- Closes the back of a robot's tilting screen head.
- Datum: middle of the glass; x sideways, y up, depth rearward.
- Front shell: rear edge at depth 24, 329.2 × 235.2 mm, corners 24 mm, top arched 9 mm. Its screw posts end at depth 23, at x ±128, y ±105.
- Neck: enters from below and behind. It ends in a barrel 60 mm across and 108 mm long, on the tilt axis at y −44, depth 50. The head turns 45° about it, so that the neck stands 10° to 55° rearward of the head's straight down.
- Fan: 60 mm square, centred at y 46, rear face at depth 57. It must draw only outside air; warm air leaves the heat sink above and below.
- Six microphones point up at depth 44, on a 14 mm radius about x 0, with foam seals against this part.
- Load: 20 N push.
- Indoors, 22 W of heat inside. 1,000 a year.

Fan, neck and microphones each need their own shape in the shell, so I mould it in one piece. PC-ABS suits the warmth inside. The wall is 2.5 mm and the shell narrows to the rear, which lets it leave the mould. Only the microphones' dish and holes lie across that pull: a slide that draws upward must form them.

A round duct reaches forward to 1 mm from the fan, and a self-adhesive ring of soft closed-cell foam on its rim closes that gap, so that the fan breathes only through the slots behind it. The ring is 57 mm inside, 62 mm outside and 2 mm thick, and the fan squeezes it to 1 mm. Without it, the gap would open about 180 mm² to the warm air in the head, against 1,250 mm² of slots, so about an eighth of the fan's air would be warm. Separate slots to both sides let the warm air out. All these vents are 3 mm wide.

The neck passes through a slot 114 mm wide, which leaves 3 mm at each end of the barrel. Low walls along both sides of the slot screen the inside.

The microphones hear through six 2 mm holes in a shallow dish on top. Four screws enter from the back through 6.8 mm wells with 2.5 mm floors.

The part in FreeCAD (millimetres):

```python
"""Head cover. The origin is the middle of the glass; z points forward out of it, so depth is -z."""

import math
import FreeCAD as App
import Part
from FreeCAD import Vector

THIN = 2.5
BARREL_R, BARREL_HALF = 30, 54
HEAD_H = 234
HEAD_RIM = 24
HEAD_CROWN = 9
HEAD_BACK = [(HEAD_RIM, 164.6, -117.6, 117.6, 24), (46, 151, -107, 116, 36), (63, 128, -92, 113, 42), (74, 100, -74, 106, 44)]  # depth, half width, bottom, top, corner
HINGE_V = -44
WELL_FLOOR = 2.5
PANEL_DEPTH = 13
HEAD_FIX = [(sx * 128, sy * 105) for sx in (1, -1) for sy in (1, -1)]
MIC_R, MIC_DEPTH, MIC_DISH = 14, 44, (36, 0.6)
STANDOFF = 12
COMPUTER_V = 40
SINK, SINK_V = (80, 60, 22), 6  # the computer's heat sink, and its middle above the board's
FAN = (60, 10)
VENT_W, VENT_PITCH, OUTLET_X = 3, 5, 68
X, Y, Z = Vector(1, 0, 0), Vector(0, 1, 0), Vector(0, 0, 1)


def block(x0, x1, y0, y1, z0, z1):
    return Part.makeBox(x1 - x0, y1 - y0, z1 - z0, Vector(x0, y0, z0))


def rod(at, way, d, length, draft=0.0):
    if not draft:
        return Part.makeCylinder(d / 2, length, at, way)
    wide = d / 2 + length * math.tan(math.radians(draft))
    return Part.makeCone(d / 2, wide, length, at, way)


def head_hoop(depth, half, low, top, r, crown):
    """A rounded frame whose top is arched."""
    k = r * (1 - math.sqrt(0.5))
    p = lambda x, y: Vector(x, y, -depth)
    last = p(r - half, top)
    edges = [Part.Arc(p(half - r, top), p(0, top + crown), last).toShape()]
    for i, (sx, y, sy) in enumerate(((-1, top, -1), (-1, low, 1), (1, low, 1), (1, top, -1))):
        ends = [p(sx * (half - r), y), p(sx * half, y + sy * r)]
        if i % 2:
            ends.reverse()
        if i:
            edges.append(Part.LineSegment(last, ends[0]).toShape())
        edges.append(Part.Arc(ends[0], p(sx * (half - k), y + sy * k), ends[1]).toShape())
        last = ends[1]
    return Part.Wire(edges)


def head_cover_form(d):
    wires = []
    for k, (depth, half, low, top, r) in enumerate(HEAD_BACK):
        lean = (1.1, 1.35, 1.6, 1.2)[k]
        wires.append(head_hoop(depth + (-0.5 * d, 0, -0.3 * d, -d)[k], half - d * lean, low + d * lean * 0.9, top - d, r - d, HEAD_CROWN))
    return Part.makeLoft(wires, True, False, False, 8)


HEAD_WELLS = [(Vector(x, y, 1 - HEAD_RIM), -Z) for x, y in HEAD_FIX]
NECK_SLOT = block(-BARREL_HALF - 3, BARREL_HALF + 3, -140, HINGE_V + BARREL_R - 3, -100, 0)


def mic_ports():
    ports = []
    for k in range(6):
        a = math.radians(60 * k)
        at = Vector(MIC_R * math.cos(a), HEAD_H / 2 - 1, -MIC_DEPTH - MIC_R * math.sin(a))
        ports.append(rod(at, Y, 2, 18))
    return ports


def mic_dish():
    wide, deep = MIC_DISH
    return rod(Vector(0, HEAD_H / 2, -MIC_DEPTH), Y, wide, 40, 1).cut(head_cover_form(deep))


def slot_walls():
    """They close the head on both sides of the neck."""
    half, sections = BARREL_HALF + 3, ((HEAD_RIM + 1, 0.6, 2, -82), (HEAD_BACK[-1][0], 0.1, 2.5, -59))  # depth, inner and outer face, top
    wires = []
    for depth, a, b, top in sections:
        corners = [(a, -130), (b, -130), (b, top), (a, top), (a, -130)]
        wires.append(Part.makePolygon([Vector(half + x, v, -depth) for x, v in corners]))
    wall = Part.makeLoft(wires, True, True)
    return [wall, wall.mirror(Vector(0, 0, 0), X)]


def vents(middle, count):
    """Two rows of upright slots through the back."""
    high = FAN[0] / 2 - 1
    slots = []
    for i in range(count):
        x = middle + (i - (count - 1) / 2) * VENT_PITCH
        for side in (1, -1):
            y = COMPUTER_V + SINK_V + side * (FAN[0] / 2 + 1) / 2
            slots.append(Part.makeBox(VENT_W, high, THIN + 2, Vector(x - VENT_W / 2, y - high / 2, -back - 1)))
    return slots


back, duct = HEAD_BACK[-1][0], PANEL_DEPTH + STANDOFF + SINK[2] + FAN[1] + 1

# the shell, with the walls beside the neck
part = head_cover_form(0).cut(head_cover_form(THIN).cut(slot_walls()))

# the screw posts stand 1 mm proud of the rim and end within the skin
post_room = head_cover_form(1).translated(Z)
part = part.fuse([rod(at, way, 11, 60, 1).common(post_room) for at, way in HEAD_WELLS])

tools = [NECK_SLOT]
for at, way in HEAD_WELLS:
    tools.append(rod(at + way * WELL_FLOOR, way, 6.8, 60, 1))
    tools.append(rod(at - way, way, 3.3, 5))
part = part.cut(tools)

part = part.fuse(rod(Vector(0, COMPUTER_V + SINK_V, -duct), -Z, FAN[0] + 0.2, back - duct - 1, 0.6))  # a duct; a foam ring, stuck on its rim, closes the last 1 mm to the fan
part = part.cut(rod(Vector(0, COMPUTER_V + SINK_V, THIN - back), Z, FAN[0] - 3.4, back - duct - THIN + 0.5, 0.6))

disc = Part.makeCylinder(FAN[0] / 2 - 2.5, THIN + 2, Vector(0, COMPUTER_V + SINK_V, -back - 1))
inlet = [slot.common(disc) for slot in vents(0, 9)]  # its inlet
outlets = vents(OUTLET_X, 7) + vents(-OUTLET_X, 7)  # and the outlets
part = part.cut(inlet + outlets)

part = part.cut(mic_dish())
part = part.cut(mic_ports())

result = part
Part.show(result)
```
